Where a slide stainer's left side is cut away below its hood, two sheets end in raw edges near hands and wet racks, and this trim covers them at the upper rear of the cut. With x from the machine's rear, y inward from its left face and z from the bench, in mm, the outer panel lies at y = 0 to 1.5 with its edge through (x 270, z 343), (270, 372) and (176, 406), and the inner wall lies at y = 30 to 32 with its edge through (272, 346), (272, 374) and (172, 411). The shut hood's lower edge runs from (172, 421) to (202, 408), a cap fills the space behind a line from (169, 387) to (189, 459), and the next trim begins at x = 274, below z = 347; it meets xylene, alcohols, dyes and wiping, but no load; 400 a year.

Two edges 28.5 mm apart need one cover, so the trim is a face on the outer panel with two flanges that run inward, one over the sloping edges and one in front of the upright edges. It is laser cut from 1 mm stainless 304, folded twice and polished. Stainless needs no coat that solvent could attack or passing racks could scratch.

The flange over the slope is 33 mm deep outside. That takes it from the trim's outer face to the inner face of the wall, so it hides both sloping edges and closes the slot between them. It passes about 1 mm above the wall's edge and 3.5 to 4.4 mm above the panel's. To the shut hood 5.5 mm remains.

The face follows the slope above and runs down to z = 345 in front and 368 at the rear, which gives the silicone that holds the trim an area on the panel. In front it laps 3.5 to 5 mm past the panel's upright edge. Bonding leaves no screw heads for a rack to catch on.

The slope's flange alone would leave the wall's upright edge bare over its 28 mm, and the 28.5 mm wide slot beside it open, so a hand could meet a raw edge there. The second flange, also 33 mm deep, closes both. It is folded inward along the face's front edge, whose lower corner is at x = 273.5, so that the flange passes 0.6 to 1.9 mm in front of the wall's edge and leaves at least 0.4 mm to the next trim. It stops 1.5 mm short of the face's corner at each end: at the bottom it would otherwise strike the wall, whose edge runs on forward and down from (272, 346), and at the top the first flange, which starts 1.5 mm from that corner too, so that the two bends stay apart. Beyond each end of the second flange 0.5 mm of the wall's upright edge remains, in a gap too small for a finger.

The part in build123d (millimetres):

```python
"""Upper trim."""

import math
from build123d import *

COVER_T = 1
LEFT_IN = 32
UPPER_TRIM = [(275, 375), (178, 411), (166, 379), (171, 368), (273.5, 345)]
X, Y, Z = Vector(1, 0, 0), Vector(0, 1, 0), Vector(0, 0, 1)
VIEWS = {"x": (Plane.YZ, X), "y": (Plane.XZ, Y), "z": (Plane.XY, Z)}


def on(place, *point):
    return (place * Pos(*point)).position


def outline(corners):
    with BuildSketch(mode=Mode.PRIVATE) as sketch:
        Polygon(*[c[:2] for c in corners], align=None)
        for c in corners:
            if len(c) > 2:
                fillet(sketch.vertices().sort_by_distance((*c[:2], 0))[0], c[2])
    return sketch.face()


def beside(corners, by):
    """The corners of a line to the left of the given one, by one distance or by one for each edge."""
    points = [complex(*c[:2]) for c in corners]
    ways = [(b - a) / abs(b - a) for a, b in zip(points, points[1:])]
    by = by if isinstance(by, list) else [by] * len(ways)
    mitres = [(s * b - t * a) / (b / a).imag for a, b, s, t in zip(ways, ways[1:], by, by[1:])]
    moved = [p + m for p, m in zip(points, [1j * ways[0] * by[0], *mitres, 1j * ways[-1] * by[-1]])]
    return [(p.real, p.imag) for p in moved]


def folded(corners, t):
    """The section of a sheet to the left of the corners; inside radii are t unless given."""
    near, far = list(corners), beside(corners, t)
    for k in range(1, len(corners) - 1):
        a, b, c = (complex(*p[:2]) for p in corners[k - 1:k + 2])
        r, left = (*corners[k], t)[2], ((c - b) / (b - a)).imag > 0
        near[k], far[k] = (*near[k][:2], r + t * left), (*far[k], r + t * (not left))
    return near + far[::-1]


def prism(view, corners, start, end, mode=Mode.ADD, place=Location()):
    plane, way = VIEWS[view]
    extrude(place * Pos(way * start) * plane.location * outline(corners), end - start, on(place, *way) - place.position, mode=mode)


def flange(start, end, inward, up, t, high):
    """A square flange along the outer corner line from start to end."""
    section = Plane(start, x_dir=inward, z_dir=inward.cross(up)) * outline(folded([(0, high), (0, 0), (3 * t, 0)], t))
    run = Vector(end) - Vector(start)
    extrude(section, run.length, run.normalized())


def tray(view, corners, face, t, flanges):
    """A sheet with corners anticlockwise; flanges, {edge: (height, gap at its start, gap at its end)}, rise the way of t."""
    plane, way = VIEWS[view]
    inset = [2.5 * abs(t) * (k in flanges) for k in range(len(corners))]
    prism(view, beside([corners[-1], *corners, corners[0]], [inset[-1], *inset])[1:-1], face, face + t)
    for k, (high, first, last) in flanges.items():
        a, b = (plane.from_local_coords(corners[i % len(corners)]) + way * face for i in (k, k + 1))
        along = (b - a).normalized()
        flange(a + along * first, b - along * last, plane.z_dir.cross(along), way * math.copysign(1, t), abs(t), high)


with BuildPart() as piece:
    # One flange over the slope, one down the front; the gaps keep their bends apart and clear the wall
    tray("y", UPPER_TRIM, -COVER_T, COVER_T, {0: (LEFT_IN + COVER_T, 1.5, 0), 4: (LEFT_IN + COVER_T, 1.5, 1.5)})

result = piece.part
```
